A cable hose runs along a robot's upper arm in two-part clamps. The other half of this clamp holds the hose; this half closes it round the arm. Datum: the arm's middle plane is z = 0, x runs along the arm, y across it, with the clamp at x = 0.

- Here the arm is 90.6 mm wide and reaches z = -21.8, with 13 mm corners and bulging sides. It narrows by about 0.07 mm per mm along x.
- The other half lies above z = 0.5. It has 2.3 mm holes for 2.9 x 13 mm tapping screws at y = -60.5 and y = 50, which may reach z = 7.5.
- The arm is painted and must not be drilled.
- The clamp must not creep as the hose sways and springs with every move.
- No screw head may catch on sleeves or cloths.
- 300 a year.

The arm's section has bulging sides and a taper, and the inside must follow all of it to grip without drilling. Powder printing in PA12 makes that shape without a tool, and the nylon flexes enough to settle on the paint.

The strap is 5 mm thick and 28 mm wide and follows the arm 0.05 mm off its surface. It ends at z = -0.5. With the other half that leaves a 1 mm gap, so the screws pull on the arm and not just on each other. The taper helps against sliding one way.

An ear 7.5 mm thick takes the screw at y = -60.5, and a thickened edge takes the one at y = 50. Both have 3.2 mm holes with 6.4 mm counterbores. These leave 5 mm under the heads, put the tips at z = 7.5 and sink the heads out of the way. The counterbore at y = 50 also cuts a groove down the strap's outside. It leaves 1.6 mm there at the thinnest, but the strap keeps its full thickness over the other 21.6 mm of its width.

The part in FreeCAD (millimetres):

```python
"""Lower clamp near. Here x runs from the axis of the arm's root joint: the clamp's middle, x = 0 in the brief, lies at x = 139."""

import math
import FreeCAD as App
import Part
from FreeCAD import Vector

DRAFT = 1.5


def tan(a):
    return math.tan(math.radians(a))


def corners(rows, inset=0.0):
    """A counter-clockwise polygon of (x, y, radius), moved in by inset: for each corner its start, middle, end and radius."""
    out = []
    for a, b, c in zip([rows[-1], *rows], rows, [*rows[1:], rows[0]]):
        u = Vector(b[0] - a[0], b[1] - a[1], 0).normalize()
        v = Vector(c[0] - b[0], c[1] - b[1], 0).normalize()
        turn = math.atan2(u.cross(v).z, u.dot(v))
        side = math.copysign(1, turn)
        inward = Vector(-u.y - v.y, u.x + v.x, 0).normalize()
        tip = Vector(b[0], b[1], 0) + inward * (inset / math.cos(turn / 2))
        radius = max(b[2] - side * inset, 0) if len(b) > 2 and b[2] else 0
        leg = radius * math.tan(abs(turn) / 2)
        middle = tip + inward * (side * radius * (1 / math.cos(turn / 2) - 1))
        out.append((tip - u * leg, middle, tip + v * leg, radius))
    return out


def outline(rows, inset=0.0):
    """The wire around a polygon with rounded corners."""
    bends, edges = corners(rows, inset), []
    for (start, middle, end, radius), after in zip(bends, [*bends[1:], bends[0]]):
        if radius:
            edges.append(Part.Arc(start, middle, end).toShape())
        if (after[0] - end).Length > 1e-4:
            edges.append(Part.LineSegment(end, after[0]).toShape())
    return Part.Wire(edges)


def oblong(x0, y0, x1, y1, radius=0):
    return [(x0, y0, radius), (x1, y0, radius), (x1, y1, radius), (x0, y1, radius)]


def across(x):
    """The place of a profile drawn in y and z, at x along the arm."""
    return App.Placement(Vector(x, 0, 0), App.Rotation(Vector(0, 1, 0), Vector(0, 0, 1), Vector(1, 0, 0)))


def rod(d, low, high, at):
    return Part.makeCylinder(d / 2, high - low, Vector(at[0], at[1], low))


def slab(x0, x1, y0, y1, z0, z1):
    return Part.makeBox(x1 - x0, y1 - y0, z1 - z0, Vector(x0, y0, z0))


UPPER_ROWS = [(10, -49, 49, -22, 22, 13), (120, -46, 46, -22, 22, 13), (230, -42, 42, -21, 21, 13), (340, -38, 38, -20, 20, 13), (450, -38, 38, -19, 19, 13)]
LINK_CROWN = 80
CLAMP_WALL, CLAMP_W, CLAMP_GAP, CLAMP_GRIP, EAR_T = 5, 28, 1, 5.5, 8
UPPER_CLAMP = (139, 45.5)  # place along the upper arm, and its half width there


def beam(rows, wall=0.0, crown=LINK_CROWN):
    """A smooth link through flat-sided sections, which lean in from the parting by the draft."""
    wires = []
    for x, y0, y1, z0, z1, r in rows:
        low, high = -z0 * tan(DRAFT), z1 * tan(DRAFT)
        section = [(y0 + low, z0, r), (y1 - low, z0, r), (y1, 0, crown), (y1 - high, z1, r), (y0 + high, z1, r), (y0, 0, crown)]
        wire = outline(section, wall)
        wire.Placement = across(x)
        wires.append(wire)
    return Part.makeLoft(wires, True, False, False, 8)


def strap(rows, x):
    cut = slab(x - CLAMP_W / 2, x + CLAMP_W / 2, -150, 150, -150, 150)
    return beam(rows, -CLAMP_WALL).common(cut).cut(beam(rows, -0.05))


def clamp_screws(x, half):
    return [(x, -half - CLAMP_WALL - 10), (x, half + CLAMP_WALL - 0.5)]


def with_ears(strap_, x, half):
    """A strap with an ear on one side and the foot of the conduit's eye on the other."""
    x0, x1 = x - CLAMP_W / 2, x + CLAMP_W / 2
    rows = [(x0, -half - CLAMP_WALL - 19, 7), (x1, -half - CLAMP_WALL - 19, 7), (x1, -half - 2.5), (x0, -half - 2.5)]
    ear = Part.Face(outline(rows)).extrude(Vector(0, 0, 2 * EAR_T))
    ear.translate(Vector(0, 0, -EAR_T))

    profile = outline(oblong(half + 1, -EAR_T - 3, half + CLAMP_WALL + 5, EAR_T, 3))
    profile.Placement = across(x0)
    foot = Part.Face(profile).extrude(Vector(CLAMP_W, 0, 0))
    return strap_.fuse(ear).fuse(foot).removeSplitter()


x, half_width = UPPER_CLAMP
whole = with_ears(strap(UPPER_ROWS, x), x, half_width)
screws = clamp_screws(x, half_width)

# The half below the gap
half = whole.common(slab(x - CLAMP_W, x + CLAMP_W, -150, 150, -150, -CLAMP_GAP / 2))
for at in screws:
    half = half.cut(rod(3.2, -40, 0, at))
    half = half.cut(rod(6.4, -80, -CLAMP_GRIP, at))

result = half.removeSplitter()
Part.show(result)
```
